Under the feet of a submarine's two crew members lie the stop valves of the gas and gauge lines. Each group is reached through a round opening in the cabin floor, and each opening needs a lid.

1. The opening is 170 mm across, in steel plate 6 mm thick.
2. From its centre it is 95 mm to the side of the console and 100 mm to the front of the seat.
3. A person of 90 kg may step on it hard: allow 1,800 N.
4. In an emergency it must come out in seconds, with one hand and no tool.
5. It must not slide about or trip anyone.
6. The cabin air is damp and salty.

Yearly need: two.

A lid that drops in and stays by its own shape is the quickest to remove, so there is no screw or catch. It is turned from aluminium 6061-T6, which stands the damp unpainted. It weighs about 0.64 kg; in steel it would be nearly three times that.

A plug 169 mm across and 6 mm deep fills the opening, with 0.5 mm of play all round, and keeps the lid from sliding. A rim 186 mm across rests 8 mm wide on the floor. It passes the console with 2 mm to spare and the seat with 7 mm.

The rim stands only 4 mm high, and its edge is bevelled for shoes. Spread round the opening, 1,800 N is 3.4 N/mm, which bends the rim with 6 × 3.4 × 8 / 4² = 10 MPa.

A 28 mm hole in the middle takes a finger to lift it by.

The model, in build123d:

```python
"""Floor lid."""

import math
from functools import cache
from build123d import *

FLOOR_T = 6
FOOT_OPENING = (245, -170, 170)
Z = Vector(0, 0, 1)


def outline(corners, plane=Plane.XY):
    """A face through corners (x, y); a corner (x, y, r) is reached by an arc of radius r, clockwise if r is positive."""
    edges = []
    for a, b in zip(corners, [*corners[1:], corners[0]]):
        start, end = Vector(*tuple(a)[:2]), Vector(*tuple(b)[:2])
        if isinstance(b, tuple) and len(b) == 3:
            sag = math.copysign(abs(b[2]) - math.sqrt(b[2] ** 2 - (end - start).length ** 2 / 4), b[2])
            edges.append(Edge.make_three_point_arc(start, (start + end) / 2 + Z.cross(end - start).normalized() * sag, end))
        else:
            edges.append(Edge.make_line(start, end))
    face = Face(Wire(edges))
    return plane * (face if face.normal_at().Z > 0 else -face)


def half(*corners):
    """The half section (r, z) of a turned piece."""
    return outline(corners, Plane.XZ)


@cache
def make_floor_lid():
    """It lifts out by its finger hole."""
    r = FOOT_OPENING[2] / 2
    with BuildPart() as p:
        revolve(half((14, -FLOOR_T), (r - 1.5, -FLOOR_T), (r - 0.5, 1 - FLOOR_T), (r - 0.5, 0), (r + 8, 0), (r + 8, 2), (r + 6, 4), (14, 4)), Axis.Z)
    return p.part


result = make_floor_lid()
```
